Two axes of a robot need a home signal from a slotted light switch. One swings 190 degrees each way from its middle, the other 85. A thin tube turns with each axis and carries lines through its bore; this part sits on the tube's lower end (z = 0, up positive).

1. Tube: 18 outside, 16 inside.
2. Switch: on a motor's plate, with a fork open downward. Its gap is 5 wide, centred at 18.5 radius, and runs from z = 11 to z = 20. The plate slides up to 1 either way along that radius, to tension a belt.
3. The signal must change at the middle of the range, and tell on which side the axis stands.
4. Lines up to 12.7 thick as a bundle leave downward and must not rub on the tube's edge.
5. Room: that motor's flat side 23 from the axis, or 22 with its plate slid in; a bracket at z = -6.5.
6. 400 a year.

If half of a rim is missing, the beam is open on one side of the middle and shut on the other, and the edge between them is home. That is a turned part with one milling cut, from 6061 bar.

The rim is 1.5 mm thick at 18.5 mm radius, so it has about 1.5 mm or more on each side in the fork with the switch's plate in mid-slide. With the plate slid by its full 1 mm, about 0.5 mm is left on one side, so the rim is turned through the fork by hand once the belt is tight. It rises to z = 18, 7 mm into the gap. The cut goes down to z = 9, 2 mm below the fork, so the open half passes freely.

On the axis that swings 190 degrees, the rim's other edge passes at 180. In the last 10 degrees the signal is misleading, and homing must first creep to the end stop.

The hub slides over the tube to a shoulder and is held by an M3 set screw, which allows the edge to be set. Below the shoulder the bore flares from 16 to 22 mm, so the lines touch a smooth mouth and not the tube's end.

The part in CadQuery (millimetres):

```python
"""Home flag. It goes over the liner's end up to a shoulder, and its flared mouth keeps the lines off that edge."""

import cadquery as cq

LEAD_IN = 0.5
LINER_D = 18
LINER_WALL = 1
FLAG_R, FLAG_SCREW_Z, FLAG_MOUTH = 18.5, 3.5, 5

LINER_SEAT = LINER_D + 0.06
LINER_BORE = LINER_D - 2 * LINER_WALL

# Corners (d, z) of the turned section
HOME_FLAG = [
    (LINER_SEAT, 0),
    (LINER_BORE, 0),
    (LINER_BORE, -1),
    (LINER_BORE + 2, -3.5),
    (LINER_BORE + 6, -FLAG_MOUTH),
    (28 - 2 * 0.5, -FLAG_MOUTH),
    (28, -FLAG_MOUTH + 0.5),
    (28, 7),
    (2 * FLAG_R + 1.5, 7),
    (2 * FLAG_R + 1.5, 18),
    (2 * FLAG_R - 1.5, 18),
    (2 * FLAG_R - 1.5, 9),
    (LINER_SEAT + 2 * LEAD_IN, 9),
    (LINER_SEAT, 9 - LEAD_IN),
]

flag = (
    cq.Workplane("XZ")
    .polyline([(d / 2, z) for d, z in HOME_FLAG])
    .close()
    .revolve(360, (0, 0), (0, 1))
)

# half the rim goes; its edge is home
flag = flag.cut(
    cq.Workplane("XY", origin=(0, 0, 9)).box(60, 30, 10, centered=(True, False, False))
)

# M3 tapped hole, through the wall
flag = flag.cut(
    cq.Workplane("XZ", origin=(0, -14, FLAG_SCREW_Z)).circle(3 / 2).extrude(-6)
)

result = flag
```
